This is the left half of the cover over a helicopter's engine and gears, joined to the right half on the centre plane. Coordinates are x aft from the mast, z up from the ground. It is screwed on 100 mm from the centre plane at x/z −138/446, −140/362, 103/500 and 278/423, and 133.6 mm out at −353/346, each time through an 8 mm rubber grommet. A spray tank stands 108 mm out, from x −150 to 160, and its bracket 102 mm out, from −130 to 82, with screw heads that stand in to 99 mm. Below z 335, legs and tank carriers pass out between x −185 and 195. Control links reach 70 mm from the mast's axis, and the swashplate's guide pin 79 mm ahead of it, up to z 553; both must stay free. Inside the nose, the engine's plug cap reaches 122 mm out at −353/346, its fan duct 90 mm out at the lower edge, and its silencer's heat shield forward to x −467. A fairing carries the cover on aft of x 322. At the front at least 8 cm² must admit cooling air. It faces sun, rain and chemicals; 120 a year.

A large, light shell at 120 a year suits vacuum forming: one cheap tool, and a router to trim. ASA, 1.6 mm thick once formed, stands sunlight, and the shell is painted. The tool has about 1.6 times the area that it covers, so the sheet must start 2.5 mm thick; 1.6 mm sheet would end near 1 mm.

- **Split:** the edge lies 0.5 mm from the centre plane, so the half lifts off its tool sideways and leaves a 1 mm gap for a seam trim.
- **Tank side:** the shell narrows to 96 mm from the centre beside the tank, 3 mm clear of the bracket's screw heads.
- **Screw points:** four conical pads rise to flat faces 100 mm out, so that the grommets sit square. The fifth hole is in the shell's widest part, beside the engine.
- **Lower edge:** trimmed at z 298 under the nose and raised to 346 where legs and carriers pass.
- **Top:** a round collar is cut open at z 582, with a radius of about 77 mm inside, clear of the links. It widens downward to 81 mm at z 553, which leaves the guide pin only about 2 mm, and the seam trim's inner lip, straight ahead of the pin, takes 1 mm of that. This is too little for a shell that hangs in rubber grommets: the collar's radius must grow by 3 mm over its whole height, which leaves the pin about 4 mm.
- **Air:** two 24 mm holes in the front scoop give 9 cm².

CAD program (CadQuery, mm):

```python
"""Left canopy."""

import math
import cadquery as cq

HULL = [(-516, 122, 289, 414, (2.6, 2.8), 346), (-345, 134, 280, 452, (2.8, 2.8), 346),
        (-260, 129, 274, 490, (3, 2.9), 350), (-200, 113, 264, 518, (3.2, 3.2), 360), (-135, 97, 254, 541, (3.4, 3.6), 380),
        (-40, 96, 250, 561, (3.6, 3.8), 400), (100, 96, 250, 565, (3.8, 3.8), 420), (230, 96, 256, 560, (4.2, 3.6), 430), (345, 92, 280, 553, (4.4, 3.2), 440)]
SCOOP = [(-476, 54, 370, 493, (3.6, 3), 420), (-400, 61, 370, 500, (3.8, 3), 420), (-300, 63, 370, 504, (3.8, 3), 420), (-170, 60, 370, 508, (3.8, 3), 420)]
CANOPY_WALL, CANOPY_BOTTOM, CANOPY_TOP, CANOPY_REAR, SEAM, CANOPY_DRAFT = 1.6, 298, 582, 322, 0.5, 0.05
TURRET = ((500, 92), (596, 76))  # height and radius of the collar round the mast
BLISTER, BLISTER_R = ((236, 85, 352), (296, 70, 396)), 27
SKIRT = [(-196, 270, 0), (-196, 346, 14), (198, 346, 14), (222, 320, 14), (262, 326, 20), (340, 384, 0), (340, 270, 0)]  # trimmed off the flanks
POSTS = [(-138, 446), (-140, 362), (103, 500), (278, 423)]
POST_PAD_Y = 100
GROMMET_HOLE = 8
NOSE_POST = (-353, 346)
NOSE_Y = 133.6
SCOOP_HOLES, SCOOP_HOLE = [(20, 433), (20, 461)], 24  # the engine's cooling air comes in here
Y = cq.Vector(0, 1, 0)


def outline(plane, corners):
    """A closed wire on a plane from corners (x, y) or (x, y, radius); the first corner is sharp."""
    points = [cq.Vector(*c[:2]) for c in corners]
    wire = cq.Workplane(plane).moveTo(points[0].x, points[0].y)
    for k in range(1, len(corners)):
        here, radius = points[k], corners[k][2] if len(corners[k]) > 2 else 0
        if radius:
            back, on = (points[k - 1] - here).normalized(), (points[(k + 1) % len(points)] - here).normalized()
            half = back.getAngle(on) / 2
            start, end = here + back * (radius / math.tan(half)), here + on * (radius / math.tan(half))
            middle = here + (back + on).normalized() * (radius * (1 / math.sin(half) - 1))
            wire = wire.lineTo(start.x, start.y).threePointArc((middle.x, middle.y), (end.x, end.y))
        else:
            wire = wire.lineTo(here.x, here.y)
    return wire.close()


def turn(corners):
    """Revolves a profile of (radius, height) corners about Z."""
    return outline("XZ", corners).revolve(360, (0, 0, 0), (0, 1, 0))


def section(x, half, z0, z1, above, below, mid, draft):
    """The outline across X at x. Fullness 2 is an ellipse, 6 nearly square; draft lets top and bottom fall away from the middle."""
    edges = []
    for high, power in ((z1 - mid, above), (z0 - mid, below)):
        turns = [k * math.pi / 400 for k in range(401)]
        fine = [cq.Vector(x, half * math.copysign(abs(math.cos(t)) ** (2 / power), math.cos(t)), mid + high * (math.sin(t) ** (2 / power) if 0 < k < 400 else 0)) for k, t in enumerate(turns)]
        fine = [cq.Vector(x, p.y, mid + (p.z - mid) * (1 - draft * abs(p.y / high))) for p in fine]
        run = [0]
        for a, b in zip(fine, fine[1:]):
            run.append(run[-1] + (b - a).Length)
        points = [fine[0]]
        for k in range(1, 12):
            s = run[-1] * k / 12
            i = sum(r <= s for r in run) - 1
            points.append(fine[i] + (fine[i + 1] - fine[i]) * ((s - run[i]) / (run[i + 1] - run[i])))
        points.append(fine[-1])
        ways = [cq.Vector(0, 0, way * high).normalized() * (run[-1] / 12) for way in (1, -1)]
        edges.append(cq.Edge.makeSpline(points, tangents=ways, parameters=list(range(13)), scale=False))
    return cq.Wire.assembleEdges(edges)


def closing(row, depth):
    """Rows that close an end over depth as a dome."""
    x, half, z0, z1, above, below, mid = row
    return [(x + depth * (1 - math.sqrt(1 - f * f)), half * f, mid + (z0 - mid) * f, mid + (z1 - mid) * f, above, below, mid)
            for f in (0.12, 0.2, 0.3, 0.4, 0.5, 0.6, 0.7, 0.8, 0.87, 0.93, 0.97, 0.99, 1)]


def even(rows):
    """Rows at even steps, on curves that pass through the given ones and never overshoot them."""
    steps = [math.hypot(b[0] - a[0], max(abs(v - u) for u, v in zip(a[1:4], b[1:4]))) for a, b in zip(rows, rows[1:])]
    rates = [[(v - u) / h for u, v in zip(a, b)] for a, b, h in zip(rows, rows[1:], steps)]
    slopes = [rates[0], *([2 * p * q / (p + q) if p * q > 0 else 0 for p, q in zip(a, b)] for a, b in zip(rates, rates[1:])), rates[-1]]
    out, count = [], min(max(round(sum(steps) / 15), 20), 40)
    for i in range(count):
        s, k = i * sum(steps) / (count - 1), 0
        while k < len(steps) - 1 and s > steps[k]:
            s, k = s - steps[k], k + 1
        t, h = s / steps[k], steps[k]
        out.append([(1 + 2 * t) * (1 - t) ** 2 * a + t * (1 - t) ** 2 * h * p + t * t * (3 - 2 * t) * b + t * t * (t - 1) * h * q for a, b, p, q in zip(rows[k], rows[k + 1], slopes[k], slopes[k + 1])])
    return out


def stations(rows, wall, nose):
    """The rows of a body's loft, with a domed nose of that depth. With wall: those of the room inside it."""
    rows = [(*r[:4], *r[4], r[5]) for r in rows]
    near = [(rows[max(k - 1, 0)], rows[min(k + 1, len(rows) - 1)]) for k in range(len(rows))]
    rows = [(r[0], *(r[i] + way * wall * math.hypot(1, (b[i] - a[i]) / (b[0] - a[0])) for i, way in ((1, -1), (2, 1), (3, -1))), *(n - (n - 2) * wall / r[1] for n in r[4:6]), r[6])
            for r, (a, b) in zip(rows, near)]
    first, *middle, last = rows
    first = (first[0] + wall, *first[1:])
    last = (last[0] + bool(wall), *last[1:])
    return even([*closing(first, nose - wall), *middle, last])


def body(rows, wall, nose, draft):
    """A smooth solid along X through rows."""
    return cq.Workplane(obj=cq.Solid.makeLoft([section(*r, draft) for r in stations(rows, wall, nose)]))


HULL_NOSE, SCOOP_NOSE = 92, 44


def turret(wall):
    (low, wide), (high, narrow) = TURRET
    return [(wide - 30 - wall, low - 60 + wall), (wide - wall, low, 30 - wall), (narrow - wall, high - wall, 8 - wall)]


def canopy_form(wall):
    """The closed canopy, or with wall the room inside it, which is the forming tool."""
    collar = turret(wall)

    front, rear = (cq.Vector(x, -y, z) for x, y, z in BLISTER)
    along = rear - front
    r = BLISTER_R - wall
    blister = turn([(0, -r), (r, -r, r - 0.01), (r, along.Length + r, r - 0.01), (0, along.Length + r)])
    blister_plane = cq.Plane(front, Y.cross(along).cross(along) * -1, along)

    slant = wall * math.sqrt(2)  # the pad's flank is at 45 degrees
    pad = turn([(0, wall), (11 + wall - slant, wall, 5 - wall), (30 - wall, 19 - wall + slant, 2 - wall),
                (30 - wall, 24 - wall, 2 - wall), (0, 24 - wall)]).val()
    pads = [pad.moved(cq.Location(cq.Plane((x, -POST_PAD_Y, z), (1, 0, 0), (0, 1, 0)))) for x, z in POSTS]

    return (
        body(HULL, wall, HULL_NOSE, CANOPY_DRAFT)
        .union(body(SCOOP, wall, SCOOP_NOSE, CANOPY_DRAFT))
        .union(turn([(0, collar[0][1]), *collar, (0, collar[-1][1])]))
        .union(cq.Workplane(obj=blister.val().moved(cq.Location(blister_plane))))
        .union(cq.Workplane().newObject(pads))
    )


def make_left_canopy():
    side = (
        cq.Workplane()
        .box(CANOPY_REAR + 600, 200 - SEAM, CANOPY_TOP - CANOPY_BOTTOM, centered=False)
        .translate((-600, -200, CANOPY_BOTTOM))
    )
    post_holes = cq.Workplane("XZ", origin=(0, -POST_PAD_Y - 1, 0)).pushPoints(POSTS).circle(GROMMET_HOLE / 2).extrude(-10)
    nose_hole = cq.Workplane("XZ", origin=(0, -NOSE_Y - 2, 0)).center(*NOSE_POST).circle(GROMMET_HOLE / 2).extrude(-10)
    scoop_holes = (
        cq.Workplane("YZ", origin=(SCOOP[0][0] - 2, 0, 0))
        .pushPoints([(-y, z) for y, z in SCOOP_HOLES])
        .circle(SCOOP_HOLE / 2)
        .extrude(36)
    )
    return (
        canopy_form(0)
        .cut(canopy_form(CANOPY_WALL))
        .intersect(side)
        .cut(outline("XZ", SKIRT).extrude(200))
        .cut(post_holes)
        .cut(nose_hole)
        .cut(scoop_holes)
    )


result = make_left_canopy()
```
